Two solenoids trip and close a breaker, and each needs this frame to hold its coil and close its magnetic circuit. The plunger's axis lies 21 mm above the mounting plate. Measured back from the front face, the coil's bobbin, 31 mm across, starts at about 2 mm, and an iron end plate, 36 mm wide, sits at 58 to 61 mm. An iron pole with an 8 mm spigot is carried in front, on the axis. The mounting plate has M5 threads 13.5 mm right of the axis at 51 mm, and 11.5 mm left at 71 mm. The first lies under the coil, within reach of a spanner from the side only, yet the unit must come off upward, away from the plate. The plunger has 100 mm² of iron and pulls up to 30 N. 4,000 a year.

The frame is a flux path first, so it is soft DC01, 2 mm thick and zinc plated. At 4,000 a year, a simple blanking tool and a bending tool in an ordinary press pay, and bend every frame alike; multi-slide tooling would want tens of thousands.

Base, front wall and two cheeks come from one blank. The cheeks, 16 mm high, give 2 × 16 × 2 = 64 mm²; the base at its narrowest gives (40 − 10.5) × 2 = 59 mm². Together that is 123 mm² against the plunger's 100. The cheeks start 24 mm above the mounting plate, so a spanner gets in below them.

The screw under the coil stands in a keyhole: a 5.5 mm slot that opens into a 10.5 mm hole. It is only slackened; the frame slides 8 mm and lifts over it. The second screw holds a tongue that reaches out behind the coil, where a key gets at it. The 8 mm pole seat is reamed after bending, so that it stays round for the press fit.

The part in FreeCAD (millimetres):

```python
"""Solenoid frame. Base, front wall and two cheeks folded back from it."""

import math
import FreeCAD as App
import Part
from FreeCAD import Vector


def polar(r, angle, origin=(0, 0)):
    return origin[0] + r * math.cos(math.radians(angle)), origin[1] + r * math.sin(math.radians(angle))


def way(start, end):
    return math.degrees(math.atan2(end[1] - start[1], end[0] - start[0]))


def slant(side, hypotenuse):
    return math.degrees(math.asin(side / hypotenuse))


RELEASE_H = 21
SOLENOID_W, SOLENOID_L, SOLENOID_H, SOLENOID_T = 40, 64, 40, 2
SOLENOID_SCREWS = [(13.5, -51), (-11.5, -71)]
KEYHOLE, KEYHOLE_D = (11.5, -43), 10.5  # the screw under the coil is only slackened, with a spanner from the side
POLE_SPIGOT = 8


def outline(*points):
    """Polygon face in XY; a third number rounds that corner."""
    corners = []
    for before, p, after in zip(points[-1:] + points[:-1], points, points[1:] + points[:1]):
        corner = Vector(p[0], p[1], 0)
        if len(p) == 2:
            corners.append([corner])
            continue
        r = p[2]
        u = (Vector(before[0], before[1], 0) - corner).normalize()
        v = (Vector(after[0], after[1], 0) - corner).normalize()
        half = u.getAngle(v) / 2
        reach = r / math.tan(half)
        middle = corner + (u + v).normalize() * (r / math.sin(half) - r)
        corners.append([corner + u * reach, middle, corner + v * reach])
    edges = []
    for corner, following in zip(corners, corners[1:] + corners[:1]):
        if len(corner) == 3:
            edges.append(Part.Arc(*corner).toShape())
        edges.append(Part.LineSegment(corner[-1], following[0]).toShape())
    return Part.Face(Part.Wire(edges))


def arm(boss, other):
    """Face of two circles (centre, radius) in XY, joined by their tangents."""
    (a, ra), (b, rb) = boss, other
    along, side = way(a, b), 90 - slant(ra - rb, math.dist(a, b))
    a1, a2, a3 = [Vector(*p, 0) for p in (polar(ra, along + side, a), polar(-ra, along, a), polar(ra, along - side, a))]
    b1, b2, b3 = [Vector(*p, 0) for p in (polar(rb, along - side, b), polar(rb, along, b), polar(rb, along + side, b))]
    return Part.Face(Part.Wire([
        Part.LineSegment(a3, b1).toShape(),
        Part.Arc(b1, b2, b3).toShape(),
        Part.LineSegment(b3, a1).toShape(),
        Part.Arc(a1, a2, a3).toShape(),
    ]))


def folded(placement, t, *points):
    """Section of a sheet along its middle line, bent at an inside radius of one thickness."""
    sides = []
    for side in (1, -1):
        row = [polar(side * t / 2, way(*points[:2]) + 90, points[0])]
        for a, b, c in zip(points, points[1:], points[2:]):
            bend = (way(b, c) - way(a, b) + 180) % 360 - 180
            row.append((*polar(side * t / 2 / math.cos(math.radians(bend / 2)), way(a, b) + 90 + bend / 2, b), t if bend * side > 0 else 2 * t))
        sides.append([*row, polar(side * t / 2, way(*points[-2:]) + 90, points[-1])])
    return outline(*sides[0], *sides[1][::-1]).transformed(placement.toMatrix())


t, side = SOLENOID_T, SOLENOID_W / 2

# front wall, with its foot on the base
across = App.Placement(Vector(2 * t - side, 0, 0), App.Rotation(Vector(0, 1, 0), Vector(0, 0, 1), Vector(1, 0, 0)))
wall = folded(across, t, (-10, t / 2), (-t / 2, t / 2), (-t / 2, SOLENOID_H)).extrude(Vector(SOLENOID_W - 4 * t, 0, 0))

# cheeks
level = App.Placement(Vector(0, 0, SOLENOID_H - 16), App.Rotation())
cheeks = folded(level, t, (t / 2 - side, -SOLENOID_L), (t / 2 - side, -t / 2), (side - t / 2, -t / 2), (side - t / 2, -SOLENOID_L)).extrude(Vector(0, 0, 16))

# base
base = outline((side, -8), (-side, -8), (-side, -77, 4), (-4, -77, 4), (-4, -SOLENOID_L, 2), (side, -SOLENOID_L, 3)).extrude(Vector(0, 0, t))
base = base.cut(Part.makeCylinder(5.5 / 2, t, Vector(*SOLENOID_SCREWS[1], 0)))
base = base.cut(arm((SOLENOID_SCREWS[0], 2.75), (KEYHOLE, 2.75)).extrude(Vector(0, 0, t)))
base = base.cut(Part.makeCylinder(KEYHOLE_D / 2, t, Vector(*KEYHOLE, 0)))

frame = wall.fuse([cheeks, base])
frame = frame.cut(Part.makeCylinder(POLE_SPIGOT / 2, t, Vector(0, 0, RELEASE_H), Vector(0, -1, 0)))

result = frame.removeSplitter()
Part.show(result)
```
